- Closes a flameproof switch box (IEC 60079-1) where vapour can gather; comes off for wiring.
- Datum: the joint plane on the shaft's axis, z up.
- Base: 120 mm rim, with 37 mm wide cable entries, one along x = 0 out to y = -87 and one along y = -56 out to x = -36.5. Spigot 96.92 mm, 16 mm high, its O-ring up to z = 3; the joint needs 12.5 mm above that. M5 screws come from below on a 106 mm circle, at -60° and every 90°.
- Terminals: up to z = 28, between 12.5 and 44 mm from the axis.
- Indicator shaft: 12 mm, in two flanged bushes, 14 mm outside, 11 mm under the flange, with an O-ring between. The flanges seat at z = 27 and 51.
- Dome at z = 51: M4 screws on a 76 mm circle from 45°, O-ring 63 × 1.5.
- Name plate: two 2 × 4 mm studs, 52 mm out at -60° and 30°.
- 2,000 a year.

A flame must not get out past the spigot, past the shaft or through a screw hole. The lid is gravity die cast in A356 with 1.5° of draft, then bored and tapped. Powder coat stays off the joint.

- **Joint:** bored to 97 mm, which leaves 0.08 mm of play on the diameter. The bore is 16.5 mm deep, so the rims meet before the 16 mm spigot touches bottom.
- **Wall:** 11 mm thick round the bore, because the M5 threads are in it. They end blind, with 2 mm of metal between thread and bore.
- **Roof:** 7.5 mm thick, sloping in to the dome. The stud holes are only 4.5 mm deep, and bosses below keep the M4 holes blind.
- **Hub:** 24 mm long, for two 11 mm bushes and 2 mm of room for the O-ring. Its foot is 21 mm across, so it passes between the terminals.
- **Dome's groove:** 1.2 mm deep, which squeezes the cord by a fifth.

The part in FreeCAD (millimetres):

```python
"""Switch lid."""

import FreeCAD as App
import Part
from FreeCAD import Vector
from math import atan, cos, radians, sin, tan

UP = Vector(0, 0, 1)
DOWN = Vector(0, 0, -1)


def polar(r, angle, z=0):
    return Vector(r * cos(radians(angle)), r * sin(radians(angle)), z)


def circle_of(d, z, first=45):
    return [polar(d / 2, first + 90 * k, z) for k in range(4)]


CAST_DRAFT = 1.5
LEAD_IN, LEAD_SLOPE = 0.7, 30  # at the mouth of the spigot's bore, for its O-ring
BUSH_D = 14
BOX_R = 60
SPIGOT_D = 97
SPIGOT_H = 16
NOSE_W, NOSE_Y, NOSE_ROOT, SIDE_ENTRY_X, SIDE_ENTRY_Y = 37, -87, -31.5, -36.5, -56
LUG_ANGLE = -60
LUG_AT = 53
LID_RIB_W = 14
BOX_HUB = (21, -37, -13)  # the base's hub: diameter, foot, top
LID_SHOULDER, LID_H, LID_TOP_R, LID_WALL, LID_NOSE_H = 32, 51, 36, 7.5, 6
# holes: spots, way, diameter, depth and, if tapped, pitch
LID_BORE = ([Vector(0, 0, 0)], UP, SPIGOT_D, SPIGOT_H + 0.5)
SEAT_DEPTH = BOX_HUB[2] - BOX_HUB[1]
LID_SEAT = ([Vector(0, 0, LID_H - SEAT_DEPTH)], UP, BUSH_D, SEAT_DEPTH)  # bushes as in the base
DOME_EAR_AT = 38
DOME_SEAL = (32.3, 1.5)
LID_TAPS = (circle_of(2 * LUG_AT, 0, LUG_ANGLE), UP, 5, 10.5, 0.8)
DOME_EARS = circle_of(2 * DOME_EAR_AT, LID_H)
DOME_TAPS = (DOME_EARS, DOWN, 4, 8, 0.7)
LID_SKIN = [(BOX_R - 0.5, 0), (BOX_R - 1.5, LID_SHOULDER), (LID_TOP_R, LID_H - 0.5)]
LID_SLOPE = atan((LID_H - 0.5 - LID_SHOULDER) / (BOX_R - 1.5 - LID_TOP_R))
STUD_R = 52
STUD = (2, 4)


def outline(points, z=0):
    """A wire through corners (u, v) or (u, v, radius)."""
    corners = [Vector(p[0], p[1], z) for p in points]
    count = len(corners)
    bends = []
    for i, corner in enumerate(corners):
        radius = points[i][2] if len(points[i]) == 3 else 0
        if not radius:
            bends.append([corner])
            continue
        back = (corners[i - 1] - corner).normalize()
        ahead = (corners[(i + 1) % count] - corner).normalize()
        inward = (back + ahead).normalize()
        half = back.getAngle(ahead) / 2
        reach = radius / tan(half)
        bends.append([corner + back * reach, corner + inward * (radius / sin(half) - radius), corner + ahead * reach])
    edges = []
    for i, bend in enumerate(bends):
        if len(bend) == 3:
            edges.append(Part.Arc(*bend).toShape())
        edges.append(Part.LineSegment(bend[-1], bends[(i + 1) % count][0]).toShape())
    return Part.Wire(edges)


def turn(points):
    """Revolves corners (radius, height) about z."""
    face = Part.Face(outline(points))
    face.rotate(Vector(0, 0, 0), Vector(1, 0, 0), 90)
    return face.revolve(Vector(0, 0, 0), UP, 360)


def narrowing(height):
    return height * tan(radians(CAST_DRAFT))


def block(across, along, height, radius=0):
    """A block centred on z, narrowing upwards by the draft."""
    sections = []
    for inset, z in ((0, 0), (narrowing(height), height)):
        x, y = across / 2 - inset, along / 2 - inset
        corner_r = radius - inset if radius else 0
        sections.append(outline([(s * x, t * y, corner_r) for s, t in ((-1, -1), (1, -1), (1, 1), (-1, 1))], z))
    return Part.makeLoft(sections, True, True)


def post(spots, d, start, end):
    """Round posts from one height to another, narrowing by the draft."""
    height = abs(end - start)
    way = UP if end > start else DOWN
    return [Part.makeCone(d / 2, d / 2 - narrowing(height), height, Vector(p.x, p.y, start), way) for p in spots]


def drill(spots, way, d, depth, pitch=0, run_out=2.5):
    """With a pitch the holes are tapped, and drilled run_out pitches deeper."""
    tools = []
    for p in spots:
        tools.append(Part.makeCylinder(d / 2, depth, p, way))
        if pitch:
            tools.append(Part.makeCylinder((d - pitch) / 2, depth + run_out * pitch, p, way))
    return tools


def nose_plans():
    """The two cable entries in plan: middle, size along x and y."""
    return [
        (Vector(0, (NOSE_Y + NOSE_ROOT) / 2, 0), NOSE_W, NOSE_ROOT - NOSE_Y),
        (Vector(SIDE_ENTRY_X / 2, SIDE_ENTRY_Y, 0), -SIDE_ENTRY_X, NOSE_W),
    ]


def on_roof(r, lift=0):
    """Radius and height of a point on the lid's sloping roof, or so far off it."""
    return r + lift * sin(LID_SLOPE), LID_SHOULDER + (LID_SKIN[1][0] - r) * tan(LID_SLOPE) + lift * cos(LID_SLOPE)


def stud_holes(d, lift, depth):
    r, z = on_roof(STUD_R, lift)
    tools = []
    for a in (LUG_ANGLE, LUG_ANGLE + 90):
        tools += drill([polar(r, a, z)], polar(-sin(LID_SLOPE), a, -cos(LID_SLOPE)), d, depth)
    return tools


def lid_room():
    r, top = SPIGOT_D / 2 - 1, LID_H - LID_WALL
    room = turn([(0, 0), (r, 0), (r - 0.8, LID_SHOULDER, 4), (LID_TOP_R - 3.5, top, 3), (0, top)])
    posts = post(DOME_EARS, 10, LID_H, LID_H - 14)
    posts += post([Vector(0, 0, 0)], BOX_HUB[0] + 1.5, LID_H, LID_H - SEAT_DEPTH)
    return room.cut(posts)


def lid_casting():
    (a, _), shoulder, top = LID_SKIN
    skin = turn([(0, 0), (a, 0), (*shoulder, 6), top, (LID_TOP_R, LID_H), (0, LID_H)])
    parts = [block(across, along, LID_NOSE_H).translated(middle) for middle, across, along in nose_plans()]

    # the inner corner between the entries is rounded, from sharp at the foot
    corner = Vector(-NOSE_W / 2, SIDE_ENTRY_Y - NOSE_W / 2, 0)
    filling = Part.makeBox(1, 1, LID_NOSE_H, corner)
    parts.append(filling.cut(Part.makeCone(0, narrowing(LID_NOSE_H), LID_NOSE_H, corner)))

    # ribs over the screws
    rib = block(10, LID_RIB_W, LID_SHOULDER - 2, 1.5).translated(Vector(BOX_R - 4, 0, 0))
    parts += [rib.rotated(Vector(0, 0, 0), UP, LUG_ANGLE + 90 * k) for k in range(4)]

    parts += post(DOME_EARS, 10, LID_H - 10, LID_H)
    return skin.multiFuse(parts).removeSplitter().cut(lid_room())


r, cord = DOME_SEAL
groove = turn([(r + s * 2 / 3 * cord, z) for s, z in ((-1, LID_H + 1), (-1, LID_H - 0.8 * cord), (1, LID_H - 0.8 * cord), (1, LID_H + 1))])
lid = lid_casting().cut(groove)
for holes in (LID_BORE, LID_SEAT, LID_TAPS, DOME_TAPS):
    lid = lid.cut(drill(*holes))
lid = lid.cut(stud_holes(STUD[0], 1, STUD[1] + 1.5))
lid = lid.cut(Part.makeCone(SPIGOT_D / 2 + LEAD_IN, SPIGOT_D / 2, LEAD_IN / tan(radians(LEAD_SLOPE))))

result = lid.removeSplitter()
Part.show(result)
```
